- Two of these lie on each other in each plant cover: one ends the staked body, the other is the rim of its opening dome. 120,000 a year.
- Datum: the cover's axis, with x toward the hinge.
- Body ribs: eight 3 mm wires inside the lower ring, 45° apart, with their axes 78.0 mm from the cover's axis at that ring's mid-plane.
- Dome ribs: eight more inside the upper ring, at about 77.8 mm.
- Hinge: two 2 mm wire staples at x = 81 mm, y = ±18.9 mm join the rings. The upper ring turns in them by 189° about a line along y, and must not slide along it.
- Loads: each hand presses with 75 N, at worst midway between two ribs. Lifting puts 50 N on the hinge side and 50 N opposite.
- Outdoors, coated after assembly.

A round wire can turn in two staples only if it is straight between them, so the hoop gets a flat side. The rest is an arc of 81 mm radius, which touches the ribs from outside, and two short tangents join it to the straight.

The straight's corners lie 40 mm apart and are bent to a 4.5 mm radius. That leaves 37.8 mm truly straight, so the bends begin right at the staples and stop the ring sliding.

The wire is 3 mm S355. The ribs, 64 mm apart, hold it up but hardly keep it from tilting, so it bends like a beam that runs on over many supports. A hand between two of them gives 0.171 × 75 × 64 = 821 N mm, or 310 MPa against 355. The hoop's curve adds some 2%, so it holds, but with only about a tenth to spare.

The same shape serves above and below, so one wire-former program makes all 120,000. The butt weld is kept off the straight, where a bead would jam the hinge.

The part in CadQuery (millimetres):

```python
"""Joint ring."""

from math import atan2, cos, degrees, radians, sin, tan
import cadquery as cq

WIRE = 3
JOINT_R = 81  # the body's top ring and the dome's rim
BEND_R = 4.5  # tightest bend in frame wire
HINGE_L = 40


def polar(r, azimuth):
    return (r * cos(radians(azimuth)), r * sin(radians(azimuth)))


half = 2 * degrees(atan2(HINGE_L / 2, JOINT_R))


def joint_ring_path():
    """A long arc and three tangents; the middle one is the hinge's straight."""
    t = BEND_R * tan(radians(half / 2))  # from a bend's corner to its ends
    x = JOINT_R - t * sin(radians(half))
    y = HINGE_L / 2 + t * cos(radians(half))
    return (
        cq.Workplane("XY")
        .moveTo(*polar(JOINT_R, -half))
        .lineTo(x, -y)
        .tangentArcPoint((JOINT_R, -HINGE_L / 2 + t), relative=False)
        .lineTo(JOINT_R, HINGE_L / 2 - t)
        .tangentArcPoint((x, y), relative=False)
        .lineTo(*polar(JOINT_R, half))
        .threePointArc((-JOINT_R, 0), polar(JOINT_R, -half))
        .close()
    )


path = joint_ring_path()
d = WIRE

start = cq.Plane(
    origin=(*polar(JOINT_R, -half), 0),
    xDir=(0, 0, 1),
    normal=(sin(radians(half)), cos(radians(half)), 0),
)
result = cq.Workplane(start).circle(d / 2).sweep(path)
```
